Design the hand-turned ring that draws an evaporating flask onto its ground cone and, turned the other way, pushes a stuck flask off. Distances run from the flask's end face toward the drive: the glass tube is 29.2 mm across at the face and narrows to 22 mm between 5 and 15 mm, a nut's spigot with an external M42 x 2 thread reaches from 37.5 to 25 mm, and the flask's face is 42 mm across. A latch that hooks behind the flask's rim swings on two opposed M3 shoulder screws, on an axis at 20 mm and 12 mm to one side of the tube's axis, their seats 54.8 mm apart. Fingers turn it with about 0.3 N·m, more on a stuck joint, among solvent splashes; 3,000 a year.

Pulling and pushing both come from the M42 x 2 thread, so one moulded ring can do both jobs. Its low pitch also keeps it where the hand leaves it. PPS with 40% glass resists the solvents and is stiff enough for the thread.

A grip 54 mm across and 18 mm long surrounds the thread. Twelve grooves 3 mm deep serve the fingers and leave 3 mm of wall, which their draft thins to 2.7 mm toward the flask. From it a nose runs on toward the flask and stops 2 mm short of its face. One turn back brings the nose to the glass, and further turning pushes the flask off. The nose is 31 mm inside at its end, which clears the 29.2 mm cone, and 37.4 mm outside, so it lands fully on the flask's face.

Two flat pads carry the latch's screws. Each has a 2.6 mm hole, 8 mm deep, for a thread-cutting M3. The pads are cored from behind to avoid thick lumps of plastic.

The part in FreeCAD (millimetres):

```python
"""Flask clip; z runs along the tube toward the flask, whose end face lies at z = 87."""

from math import cos, radians, sin, tan

import FreeCAD as App
import Part
from FreeCAD import Vector

UP = Vector(0, 0, 1)


def polar(r, angle):
    return r * cos(radians(angle)), r * sin(radians(angle))


def slope(length, angle):
    return length * tan(radians(angle))


CLIP_THREAD = 42
CLIP_Z = 53
CLIP_END = 71
CLIP_NOSE = 85
GRIP_NUT_R = 27
LATCH_PIVOT = (-12, 67)
LATCH_Y = 27.5


def rounding(a, corner, b, radius):
    """Start, middle and end of the arc that rounds the corner between a and b."""
    u = (a - corner).normalize()
    v = (b - corner).normalize()
    half = u.getAngle(v) / 2
    reach = radius / tan(half)
    middle = corner + (u + v).normalize() * (radius / sin(half) - radius)
    return corner + u * reach, middle, corner + v * reach


def oblong(w, h, at, z):
    x, y = at
    return Part.makePolygon([
        Vector(x - w / 2, y - h / 2, z),
        Vector(x + w / 2, y - h / 2, z),
        Vector(x + w / 2, y + h / 2, z),
        Vector(x - w / 2, y + h / 2, z),
        Vector(x - w / 2, y - h / 2, z),
    ])


def post(x, y, d, z0, z1, taper):
    """Round boss of diameter d at z0, narrowing by its draft toward z1."""
    h = z1 - z0
    return Part.makeCone(d / 2, d / 2 - slope(h, taper), h, Vector(x, y, z0), UP)


def flutes(count, r, d, depth, z0, z1):
    """Finger grooves round a grip of radius r, opening toward z1."""
    centres = [polar(r + d / 2 - depth, 360 * (i + 0.5) / count) for i in range(count)]
    return [post(x, y, d, z0, z1, -1) for x, y in centres]


CLIP_CORE = (1.3, -8, 30)  # for a thread-cutting M3

grip_foot = Vector(GRIP_NUT_R, 0, CLIP_Z)
grip_top = Vector(GRIP_NUT_R - 0.3, 0, CLIP_END)
nose_foot = Vector(19, 0, CLIP_END)
nose_top = Vector(18.7, 0, CLIP_NOSE)
outer = rounding(grip_foot, grip_top, nose_foot, 1)
inner = rounding(grip_top, nose_foot, nose_top, 1)

sides = Part.makePolygon([
    inner[2],
    nose_top,
    Vector(15.5, 0, CLIP_NOSE),
    Vector(15.8, 0, CLIP_END - 2),
    Vector(CLIP_THREAD / 2, 0, CLIP_END - 3),
    Vector(CLIP_THREAD / 2, 0, CLIP_Z),
    grip_foot,
    outer[0],
])
profile = Part.Wire(sides.Edges + [
    Part.Arc(*outer).toShape(),
    Part.LineSegment(outer[2], inner[0]).toShape(),
    Part.Arc(*inner).toShape(),
])
clip = Part.Face(profile).revolve(Vector(0, 0, 0), UP, 360)
clip = clip.cut(flutes(12, GRIP_NUT_R, 12, 3, CLIP_Z, CLIP_END))

pads = []
bores = []
for side in (-1, 1):  # pads for the latch
    at = (LATCH_PIVOT[0], side * (LATCH_Y - 3.8))
    draft = slope(CLIP_END - CLIP_Z, 0.5)
    pads.append(Part.makeLoft([
        oblong(9, 7.4, at, CLIP_Z),
        oblong(9 - 2 * draft, 7.4 - 2 * draft, at, CLIP_END),
    ], True, True))
    bores.append(post(LATCH_PIVOT[0], side * (LATCH_Y - 4.7), 4.8, CLIP_Z, LATCH_PIVOT[1] - 4, 1))

    radius, start, end = CLIP_CORE
    seat_y = LATCH_Y - slope(LATCH_PIVOT[1] - CLIP_Z, 0.5)
    bores.append(Part.makeCylinder(
        radius, end - start,
        Vector(LATCH_PIVOT[0], side * (seat_y + start), LATCH_PIVOT[1]),
        Vector(0, side, 0)))

clip = clip.fuse(pads).removeSplitter()
clip = clip.cut(bores).removeSplitter()

result = clip
Part.show(result)
```
